Design the top surface of a survey drone's right wing panel. A carbon spar carries the bending. A 3 mm foam sheet bonded inside stiffens the skin, so this part mainly holds the airfoil's shape. Datum: a point on the root chord, 112 mm behind the leading edge; x forward, y outboard from the root, z up from the chord.

- Leading edge x 112 at the root, 26 at y 1,050; trailing edge -180 and -154. Section 12% thick, 3% camber.
- Beyond y 1,050 a tip curls up 40 mm within 90 mm, with no seam.
- It meets the lower skin at the leading and trailing edges on a bond line of about 0.2 mm.
- Aileron: y 520 to 1,012, 40 mm deep, hinged on tape under this skin.
- Two 10 mm bushes come through at y 293, x 23 and -111.
- A 4 mm latch insert comes through at x 22, y 5.
- At most 140 g before paint.
- 100 a year.

The mass limit decides the wall. The skin covers about 0.25 m² after the aileron is cut out. At 0.45 mm and 1.05 g/cm³ that is about 118 g, and at 0.6 mm it would already be over. So thin a skin is acceptable because foam backs it and the spar takes the bending.

I draw 0.5 mm ABS sheet into a hollow tool. The outside then takes the tool's surface, and the thinning falls on the inside, where adhesive makes up for it. The upper surface is shallow and has no undercut, even round the curled tip, so root and tip come out as one piece.

A router trims the rim 0.09 mm short of the parting, half the bond line. It also cuts the aileron's bay, 494 mm long, which leaves 1 mm at each end. The bay's front edge lies 0.4 mm ahead of the hinge line, so that the tape can bend.

The bushes get 10.5 mm holes and the insert 4.5 mm: the ribs below set their places, not the skin.

The model, in CadQuery:

```python
"""Wing upper skin right. It is built as the left one, y outboard, and mirrored at the end: in the result outboard is -y, so the brief's y values are negative there."""

import math
import cadquery as cq

SEAM = 0.09  # each half stops so far short of the parting: the bond line
CLEAR_M4 = 4.5

# The wing in its own frame: y from the root outward, the chord in z = 0
ROOT = (112, -180)  # leading and trailing edge at y = 0
OUTER = (26, -154)  # the same at y = span
SPAN = 1050
THICK = 0.12  # NACA four-digit section
CAMBER = 0.03
WALL = 0.45  # as it comes out of the mould
LINING = 0.6  # wall and bond line: ribs lie so far under the outer face
EDGE = 0.5  # half the thickness of the trailing edge, where the skins meet on their bond line
FLAP = (520, 1012, 40)  # from y, to y, chord
LATCH_X = 22
TIP = (90, 83, 40, 4)  # how far it reaches past the span, where the tangents of its round edge meet, how far it curls up and rakes aft

TIP_CHORD, TIP_THINNING = 7, 0.4  # at the point of a tip; the share of its thickness that a wing's section loses as it curls up
PAST_PARTING = 3  # how far the shape of a skin runs on past its parting
WING_Z = 218
INCIDENCE = 2
DIHEDRAL = 1
ROOT_Y = 112
KEEPER_Y = 5
HINGE_GAP = 0.4
FLAP_END_GAP = 1
STRIP = (14, 0.3)  # the hinge: aramid tape under the upper skins
ROTOR_Y = 405
BOOM_Z = 189
BOLT_XS = (22, -112)
BUSH_D = 10


def steps(start, end, count):
    return [start + (end - start) * k / (count - 1) for k in range(count)]


def edges_at(y):
    return [a + (b - a) * y / SPAN for a, b in zip(ROOT, OUTER)]


def naca(t):
    """Half thickness of the four-digit section of thickness 1, at the share t of its chord."""
    return 5 * (0.2969 * math.sqrt(t) - 0.126 * t - 0.3516 * t ** 2 + 0.2843 * t ** 3 - 0.1036 * t ** 4)


def shares(count, end):
    """Shares of the chord, close together at the leading edge."""
    return [root ** 2 for root in steps(0.0, math.sqrt(end), count)]


def foil_z(t, chord, side=1):
    """Height of the upper face (1) or of the camber line (0)."""
    return chord * (CAMBER * (1 - ((t - 0.4) / (0.4 if t < 0.4 else 0.6)) ** 2) + side * THICK * naca(t)) + side * EDGE * t


def skin_z(x, y):
    lead, trail = edges_at(y)
    return foil_z((lead - x) / (lead - trail), lead - trail)


def skin_slope(x, y):
    return math.degrees(math.atan((skin_z(x - 1, y) - skin_z(x + 1, y)) / 2))


def foil_points(y, inset, end):
    """Along the upper face, so far under it, up to a share of the chord."""
    lead, trail = edges_at(y)
    chord, points = lead - trail, []
    for share in shares(21, end):
        if share == 0:
            points.append(cq.Vector(lead - inset, y, 0))
            continue
        z = foil_z(share, chord)
        slope = math.atan((foil_z(share + 1e-6, chord) - z) / (1e-6 * chord))
        points.append(cq.Vector(lead - share * chord - inset * math.sin(slope), y, z - inset * math.cos(slope)))
    return points


def tip_row(share):
    """y, rise, leading and trailing edge at that share of the way round a tip, whose edge is a parabola."""
    long, corner, rise, rake = TIP
    y = SPAN + 2 * share * (1 - share) * corner + share ** 2 * long
    point = edges_at(SPAN + long)[1] - rake + TIP_CHORD
    lead = (1 - share) ** 2 * OUTER[0] + 2 * share * (1 - share) * edges_at(SPAN + corner)[0] + share ** 2 * point
    curl = ((y - SPAN) / long) ** 2
    return y, rise * curl, lead, edges_at(y)[1] - rake * curl


def tip_point(share, t):
    y, rise, lead, trail = tip_row(share)
    size = (lead - trail) * (1 - TIP_THINNING * rise / TIP[2])
    return cq.Vector(lead - t * (lead - trail), y, rise + foil_z(t, size) - foil_z(t, size, 0) * share)


def tip_points(share, inset, end):
    """Along a section of the tip, so far under its outer face. Toward the point the camber fades, and the inner face is squared up along the tip's climb."""
    y, rise, _, _ = tip_row(share)
    points = []
    for t in shares(21, end):
        point = tip_point(share, t)
        outward = (tip_point(share + 1e-5, t) - point).normalized()
        aft = (tip_point(share, t + 1e-8) - point).normalized()
        point = point - outward.cross(aft).normalized() * inset
        climb = cq.Vector(0, 1, 2 * rise / (y - SPAN))
        points.append(point + climb * ((y - inset - point.y) * share ** 14))
    return points


def section(points, inset):
    """The face's curve, closed a little past the parting."""
    first, last = points[0], points[-1]
    past = first.z - PAST_PARTING * (1 + inset)
    face = cq.Edge.makeSpline(points, parameters=list(range(len(points))))
    rest = cq.Wire.makePolygon([last, cq.Vector(last.x, last.y, past), cq.Vector(first.x, first.y, past), first])
    return cq.Wire.assembleEdges([face, *rest.Edges()])


def panel_half(inset=0.0, beyond=0.0):
    """What lies above the chords from the root to the point of the tip, reaching a little past them and, by beyond, past the root."""
    end = 1.04 if inset else 1  # the inner face runs out through the trailing edge
    straight = [section(foil_points(y, inset, end), inset) for y in steps(-beyond, SPAN, 8)]
    tip = [section(tip_points(share, inset, end), inset) for share in steps(0, 1, 15)[1:]]
    return cq.Workplane(obj=cq.Solid.makeLoft(straight)).union(cq.Solid.makeLoft([straight[-1], *tip]))


def past_parting(gap):
    """All that lies above the surface of the chords, from gap on."""
    long, rise = 1.2 * TIP[0], 1.2 ** 2 * TIP[2]
    return (
        cq.Workplane("YZ", origin=(0, 0, gap))
        .moveTo(-30, 0)
        .lineTo(SPAN, 0)
        .bezier([(SPAN + long / 2, 0), (SPAN + long, rise)], includeCurrent=True)
        .lineTo(SPAN + long, 90)
        .lineTo(-30, 90)
        .close()
        .extrude(220, both=True)
    )


def hinge_point(y):
    """In the middle of the hinge tape."""
    x = edges_at(y)[1] + FLAP[2]
    return cq.Vector(x, y, skin_z(x, y) - LINING - STRIP[1] / 2)


def flap_cut():
    """What is routed out of the skin, in plan."""
    inner, outer = hinge_point(FLAP[0]), hinge_point(FLAP[1])
    along = (outer - inner).normalized()
    forward = along.cross(cq.Vector(0, 0, 1))
    flap_length = FLAP[1] - FLAP[0]
    middle = inner + along * (flap_length / 2)
    width = FLAP[2] + 8
    return (
        cq.Workplane(cq.Plane(cq.Vector(middle.x, middle.y, 0), forward, cq.Vector(0, 0, 1)))
        .center(HINGE_GAP - width / 2, 0)
        .box(width, flap_length + 2 * FLAP_END_GAP, 80)
        .edges("|Z")
        .fillet(1.6)
    )


# The boom's frame, seen from the wing
BOOM_IN_WING = cq.Plane(
    cq.Location((0, 0, 0), (1, 0, 0), -DIHEDRAL)
    * cq.Location((0, -ROOT_Y, 0))
    * cq.Location((0, 0, 0), (0, 1, 0), INCIDENCE)
    * cq.Location((0, ROTOR_Y, BOOM_Z - WING_Z))
)


def wing_above(x):
    """Height of the wing's upper face above the boom's axis."""
    at = BOOM_IN_WING.toWorldCoords((x, 0, WING_Z + 10 - BOOM_Z))
    return BOOM_IN_WING.toLocalCoords(cq.Vector(at.x, at.y, skin_z(at.x, at.y))).z


def keeper_place():
    """On the upper skin at the root joint."""
    z = skin_z(LATCH_X, 0)
    return (
        cq.Location((LATCH_X, 0, z))
        * cq.Location((0, 0, 0), (0, 1, 0), skin_slope(LATCH_X, 0))
        * cq.Location((0, KEEPER_Y, skin_z(LATCH_X, KEEPER_Y / 2) - z))
    )


def skin_holes():
    """Places and sizes of what is drilled: for the latch's keeper, and for the bushes of the boom's bolts."""
    bushes = [(cq.Location(BOOM_IN_WING.toWorldCoords((x, 0, wing_above(x)))), BUSH_D + 0.5) for x in BOLT_XS]
    return bushes + [(keeper_place(), CLEAR_M4)]


# In one piece from the root to the point of the tip
skin = panel_half().cut(panel_half(WALL, 1)).intersect(past_parting(SEAM)).cut(flap_cut())
for place, d in skin_holes():
    drill = cq.Workplane("XY").cylinder(8, d / 2).rotate((0, 0, 0), (0, 0, 1), 45)
    skin = skin.cut(cq.Workplane(obj=drill.val().moved(place)))

result = skin.mirror("XZ")
```
